Two of these parts, one above and one below, hold the two blades of a drone propeller and pass the motor's torque to them. Their inner faces are 11 mm apart.

From the shaft's axis: the shaft has a 9.97 mm pilot, and four M3 screws stand on a 23 mm circle at 45 degrees to the line of the blades. Each blade turns on an M5 bolt 31 mm from the axis, between washers of 20 mm diameter.

At 3,600 rpm each blade pulls outwards with about 1.8 kN and lifts 59 N, which acts some 244 mm beyond its bolt. Motor torque peaks at 5.2 N m. Balance matters, so the two bolts must be equally far from the shaft.

The propeller works outdoors. There are 16 on a drone, which makes 1,600 of these a year.

Pull and lift settle the section. Half of the pull is 900 N a plate. The lift's moment, 59 x 0.244 = 14.4 N m, adds at most about 1.0 kN to one plate of the pair, whose middles are 14 mm apart. Beside the bolt hole there is (20 - 5.1) x 3 = 45 mm², so the stress is about 43 MPa. That is low for 7075, which leaves room for fatigue.

The plate is 3 mm thick and laser-cut. A laser edge is not accurate enough for balance, so the 10 mm pilot hole and the two 5.1 mm pivot holes are cut small, then opened with an end mill and reamed, all in one clamping. A reamer alone follows the laser's hole, so it would correct the size but not the distance from the shaft. The M3 holes stay at 3.4 mm, because the pilot does the centring.

The outline follows the load: a 32 mm disc round the shaft and screws, 20 mm ends that match the blade washers, and straight tangents between them. It is symmetrical, so the same plate serves above and below.

The model, in FreeCAD:

```python
"""Propeller plate."""

import math
import FreeCAD as App
import Part
from FreeCAD import Vector

CLEAR = {3: 3.4, 4: 4.5, 5: 5.5, 6: 6.6, 8: 8.4}
PILOT_D = 10
PROP_SCREW_R = 11.5
PROP_PLATE_T, PROP_PLATE_D, PROP_PLATE_END = 3, 32, 20
BLADE_BOLT_R = 31
BLADE_BOLT_HOLE = 5.1


def polar(radius, angle):
    return radius * math.cos(math.radians(angle)), radius * math.sin(math.radians(angle))


PROP_SCREWS = [polar(PROP_SCREW_R, 45 + 90 * k) for k in range(4)]

slant = math.degrees(math.acos((PROP_PLATE_D - PROP_PLATE_END) / 2 / BLADE_BOLT_R))
(x0, y0), (x1, y1) = polar(PROP_PLATE_D / 2, slant), polar(PROP_PLATE_END / 2, slant)
edges = []
for s in (1, -1):
    edges.append(Part.Arc(Vector(s * x0, s * y0, 0), Vector(0, s * PROP_PLATE_D / 2, 0), Vector(-s * x0, s * y0, 0)).toShape())
    edges.append(Part.LineSegment(Vector(-s * x0, s * y0, 0), Vector(-s * (BLADE_BOLT_R + x1), s * y1, 0)).toShape())
    edges.append(Part.Arc(Vector(-s * (BLADE_BOLT_R + x1), s * y1, 0), Vector(-s * (BLADE_BOLT_R + PROP_PLATE_END / 2), 0, 0), Vector(-s * (BLADE_BOLT_R + x1), -s * y1, 0)).toShape())
    edges.append(Part.LineSegment(Vector(-s * (BLADE_BOLT_R + x1), -s * y1, 0), Vector(-s * x0, -s * y0, 0)).toShape())
plate = Part.Face(Part.Wire(edges)).extrude(Vector(0, 0, PROP_PLATE_T))

holes = []
for spots, d in (([(0, 0)], PILOT_D), (PROP_SCREWS, CLEAR[3]), ([(BLADE_BOLT_R, 0), (-BLADE_BOLT_R, 0)], BLADE_BOLT_HOLE)):
    for x, y in spots:
        holes.append(Part.makeCylinder(d / 2, PROP_PLATE_T + 2, Vector(x, y, -1)))

result = plate.cut(holes)
Part.show(result)
```
